A closed right hand for a toy robot's arm, for show; it holds nothing. Measured from the wrist post's axis toward the knuckles, and from the arm's mid-plane, in mm.
- Forearm: two shells clamp the hand round a 5 mm post, between faces 4.2 apart. They end 6 ahead of the post, where their opening is 8.2 high and 4.6 thick. The hand must not turn.
- Arm guard: a stop on it hangs over the hand at 15.6 to 17 ahead, 5.8 outward of the mid-plane, and should find a firm face when pressed.
- Stowed, the arm lies in a pocket: its end wall is 23.5 ahead, its inner wall 6.1 inward, with 8.5 above and below.
- A child may pull the hand with 70 N.
- 50,000 a year, in black.

The hand should look like a fist and hang on one post. I mould it in black ABS, which needs no paint, and core it from the palm, the side that faces the body.

The tongue is 4.2 mm thick and 8 mm high, with a 5.2 mm eye. It fills the forearm's 8.2 mm opening to within 0.1 mm a side, and that, more than the clamping, keeps the hand from turning. Beside the eye 2.8 x 4.2 = 11.8 mm² remain, so a 70 N pull gives 6 MPa.

Four fingers of 2.5 mm, at 3.1 mm pitch, form the front. A thumb lies along the upper edge and reaches 7.8 mm, inside the pocket's 8.5. The fingers' outer face stands 5.5 mm from the mid-plane, 0.3 mm under the guard's stop, so the guard bends only a little before it rests. The core leaves about 1.8 mm of wall behind the fingers.

The part in build123d (millimetres):

```python
"""Fist right, drawn as the left one and then mirrored.

X runs from the knuckles, at 143, back to the wrist post's axis, at 165, and Y is up.
The arm's mid-plane is at z = 26 as drawn and at z = -26 in the result; the palm faces z = 0.
"""

import math
from functools import cache
from build123d import *

DRAFT, RIB_DRAFT = 2, 0.6
PLAY = 0.2
ARM_MID = 26
ARM_IN = 20
WRIST_X = 165
FOREARM_X = 159
TONGUE_T = 4.2
ARM_POST_D = 5
FIST_X, FIST_H, FIST_T, FINGERS = 143, 6.2, 5.5, 4


def rect(x0, x1, y0, y1):
    return [(x0, y0), (x1, y0), (x1, y1), (x0, y1)]


def along_y(a, b):
    """The facet through two (x, z) points that runs along Y."""
    return (a[0], 0, a[1]), (a[0], 100, a[1]), (b[0], 0, b[1])


def facet_plane(facet, inside):
    """The plane of a facet, its normal pointing away from the point inside."""
    a, b, c = map(Vector, facet)
    normal = (b - a).cross(c - a).normalized()
    return Plane(a, z_dir=normal if normal.dot(a - Vector(inside)) > 0 else -normal)


def sketch(outline, inset=0):
    """The face of an outline, its edges moved inward by inset."""
    if sum(a[0] * b[1] - b[0] * a[1] for a, b in zip(outline, [*outline[1:], outline[0]])) < 0:
        outline = outline[::-1]
    points, corners = [Vector(p[:2]) for p in outline], []
    for k, point in enumerate(points):
        a, b = (point - points[k - 1]).normalized(), (points[(k + 1) % len(points)] - point).normalized()
        place = point + Vector(-a.Y - b.Y, a.X + b.X) * (inset / (1 + a.dot(b)))
        corners.append((place, outline[k][2] - inset * math.copysign(1, a.cross(b).Z) if len(outline[k]) > 2 else 0))
    with BuildSketch() as shape:
        Polygon(*(place for place, _ in corners), align=None)
        for place, radius in corners:
            if radius > 0.75:
                fillet(shape.vertices().sort_by_distance(place)[0], radius)
    return shape.face()


def pad(outline, base, top, wall=0, facets=(), rounds=(), taper=DRAFT):
    """An outline extruded from base to top with draft, cut by facets, and rounded at the edges (near this point, radius).
    With wall: the room inside it, open at the base."""
    way = math.copysign(1, top - base)
    face = Pos(0, 0, base) * sketch(outline, wall)
    with BuildPart() as part:
        extrude(face, amount=abs(top - base) - wall, dir=(0, 0, way))
        if taper:
            draft([f for f in part.faces() if abs(f.normal_at().Z) < 0.5], Plane((0, 0, base), z_dir=(0, 0, way)), taper)
        for near, radius in rounds:
            fillet(part.edges().sort_by_distance(near)[0], radius - wall)
        for facet in facets:
            split(bisect_by=facet_plane(facet, face.center()).offset(-wall), keep=Keep.BOTTOM)
    return part.solid()


def post(at, d, tip, root, taper=RIB_DRAFT):
    """A boss, peg or cored hole of diameter d at its tip, thicker toward its root."""
    plane, length = Plane((*at, tip), z_dir=(0, 0, root - tip)), abs(root - tip)
    if not taper:
        return Solid.make_cylinder(d / 2, length, plane)
    return Solid.make_cone(d / 2, d / 2 + length * math.tan(math.radians(taper)), length, plane)


def cored(at, d, mouth, floor):
    """A hole of diameter d at its mouth, narrower toward its floor."""
    return post(at, d, mouth, floor, -RIB_DRAFT)


def fused(*solids):
    return solids[0].fuse(*solids[1:])


def eye_tongue(x, x_root, radius):
    """A flat tongue with an eye, which the forearm's shells squeeze."""
    halves = [fused(cored((x, 0), 2 * radius, ARM_MID, z), pad(rect(min(x, x_root), max(x, x_root), -radius, radius), ARM_MID, z, taper=RIB_DRAFT))
              .cut(post((x, 0), ARM_POST_D + PLAY, ARM_MID, z)) for z in (ARM_MID - TONGUE_T / 2, ARM_MID + TONGUE_T / 2)]
    return fused(*halves)


def fist_skin():
    pitch, wrist = 2 * FIST_H / FINGERS, FOREARM_X - 0.1
    with BuildPart() as part:
        for way in (1, -1):
            top = ARM_MID + way * FIST_T
            add(pad(rect(FIST_X + 1, wrist, -FIST_H, FIST_H), ARM_MID, top - way * 0.6, facets=[along_y((FIST_X + 1, top - way * 3), (FIST_X + 4, top - way * 0.6))]))
            for y in (-FIST_H + pitch * k for k in range(FINGERS)):
                add(pad(rect(FIST_X, FIST_X + 8, y + 0.3, y + pitch - 0.3), ARM_MID, top, facets=[along_y((FIST_X, top - way * 2.6), (FIST_X + 3.2, top))]))
            add(pad([(FIST_X + 4, FIST_H - 1), (wrist - 3, FIST_H - 1), (wrist - 5, FIST_H + 1.6), (FIST_X + 4, FIST_H + 1.6, 1.2)], ARM_MID, ARM_MID + way * 2.5))  # thumb
    return part.part


@cache
def make_fist_left():
    with BuildPart() as part:
        add(fist_skin())
        add(eye_tongue(WRIST_X, FOREARM_X - 1, 4))
        add(pad(rect(FIST_X + 5, FOREARM_X - 1.9, 1.8 - FIST_H, FIST_H - 1.8), ARM_IN, ARM_MID + FIST_T - 2.4, taper=1), mode=Mode.SUBTRACT)
        add(pad(rect(FIST_X + 3.2, FIST_X + 7, 1.8 - FIST_H, FIST_H - 1.8), ARM_IN, ARM_MID + 2, taper=1), mode=Mode.SUBTRACT)
    return part.part


piece = make_fist_left()

with BuildPart() as part:
    add(piece)
    mirror(about=Plane.XY, mode=Mode.REPLACE)

result = part.part
```
